This upright plate holds the right drive unit and the foot of the right tilt cylinder in a driverless forklift. Positions are (y rearward from the front axle, z from the ground).

- Welded to a floor at z = 114.5 and a bulkhead at y = 420.
- Drive unit on its inner face, 240 mm from the centre line. M16 threads at (52, 362.4), (142, 206.6), (108.9, 369.9), (176.9, 252.1), (168.9, 326). 12 mm dowels at (79.5, 366.8), (159.5, 228.2). Its 228 mm round flange passes through at (0, 228.5).
- The end of a cross strut, M16, at (48, 428).
- Cylinder clevis: 19.65 mm gap, 25 mm pin at (345, 478) in a bush of 28 mm outside diameter. Push 58 kN, pull 44 kN.
- The mast swings past 261 mm from the centre line.
- Wheel: 9 kN up, 2.6 kN·m tipping the unit's top inward, drive torque 900 N·m.
- 200 a year.

Between the drive unit's face and the swinging mast there are 21 mm. Plate of 19.05 mm leaves 2 mm of air and also fits the clevis with 0.6 mm of play. So the bolt heads can't stand proud: all six M16 holes are countersunk from outside.

The blank is laser-cut S355. A 236 mm mouth, open to the front, clears the round flange by 4 mm. Behind it the plate spreads to its welds on the floor and bulkhead. One horn rises to the pin, another to the strut, which resists the wheel's tipping.

The pin's eye has a 30 mm radius round a 28 mm bore. In pull, its two sides carry 44,000 / (2 x 16 x 19.05) = 72 MPa. In push there is solid plate behind the bush.

Welding would move the drive unit's holes, so they are drilled and reamed in one jig afterwards. Four 6.6 mm holes hold it for machining.

CAD program (CadQuery, mm):

```python
"""Right cheek, drawn flat: x runs rearward from the front axle, y up from the ground; the outer face lies on z = 0."""

import math
import cadquery as cq

T10 = 9.53
T19 = 19.05
CLEAR = {3: 3.4, 4: 4.5, 5: 5.5, 6: 6.6, 8: 9, 10: 11, 12: 13.5, 14: 15.5, 16: 17.5, 20: 22}
SUNK_HEAD = {4: 8.96, 5: 11.2, 6: 13.44, 8: 17.92, 10: 22.4, 12: 26.88, 16: 33.6}  # ISO 10642
SIDES = (1, -1)  # left, right
SILL = 105  # ground clearance
FLOOR_TOP = SILL + T10
FRONT_WALL = 420
CHEEK_TOE = 70
CHEEK_FIXTURE = [(x, z) for x in (250, 390) for z in (160, 380)]  # holes that hold it for machining
TYRE_D = 457
AXLE_Z = TYRE_D / 2
MOTOR_ANGLE = 30
CASE_R = 112
CHEEK_DOWEL, CHEEK_DOWELS = (12, 40), [(138, s * 80) for s in SIDES]  # set each drive unit on its cheek
STRUT = (48, 428)
CHEEK_BOLTS = [(112, 90), (112, -90), (165, 68), (165, -68), (195, 0)]  # along and across the line of centres
SEAT_FIT = 0.02
TILT_FOOT = (345, 478)
TILT_BUSH = (28, 15)  # lined with PTFE, so that it needs no grease


def sin(angle):
    return math.sin(math.radians(angle))


def cos(angle):
    return math.cos(math.radians(angle))


mouth = CASE_R + 6
bolts, dowels = ([(u * cos(MOTOR_ANGLE) - v * sin(MOTOR_ANGLE), AXLE_Z + u * sin(MOTOR_ANGLE) + v * cos(MOTOR_ANGLE)) for u, v in places]
                 for places in (CHEEK_BOLTS, CHEEK_DOWELS))

plate = (
    cq.Workplane("XY")
    .polyline([(CHEEK_TOE, FLOOR_TOP), (FRONT_WALL, FLOOR_TOP), (FRONT_WALL, TILT_FOOT[1] + 30), (TILT_FOOT[0], TILT_FOOT[1] + 30),
               (TILT_FOOT[0] - 28, TILT_FOOT[1]), (TILT_FOOT[0] - 50, 405), (STRUT[0] + 78, 405), (STRUT[0] + 28, STRUT[1] + 27),
               (STRUT[0] - 28, STRUT[1] + 27), (STRUT[0] - 28, AXLE_Z)])
    .close()
    .extrude(T19)
    .union(cq.Workplane("XY").pushPoints([TILT_FOOT]).circle(30).extrude(T19))
)

plate = (
    plate.faces(">Z").workplane(origin=(0, 0, 0))
    .pushPoints([(0, AXLE_Z)]).hole(2 * mouth)
    .pushPoints([TILT_FOOT]).hole(TILT_BUSH[0] - SEAT_FIT)
    .pushPoints(dowels).hole(CHEEK_DOWEL[0] - SEAT_FIT)
    .pushPoints(CHEEK_FIXTURE).hole(CLEAR[6])
)

# countersunk from the outer face, where the workplane's y points down
result = (
    plate.faces("<Z").workplane(origin=(0, 0, 0))
    .pushPoints([(y, -z) for y, z in (*bolts, STRUT)])
    .cskHole(CLEAR[16], SUNK_HEAD[16], 90)
)
```
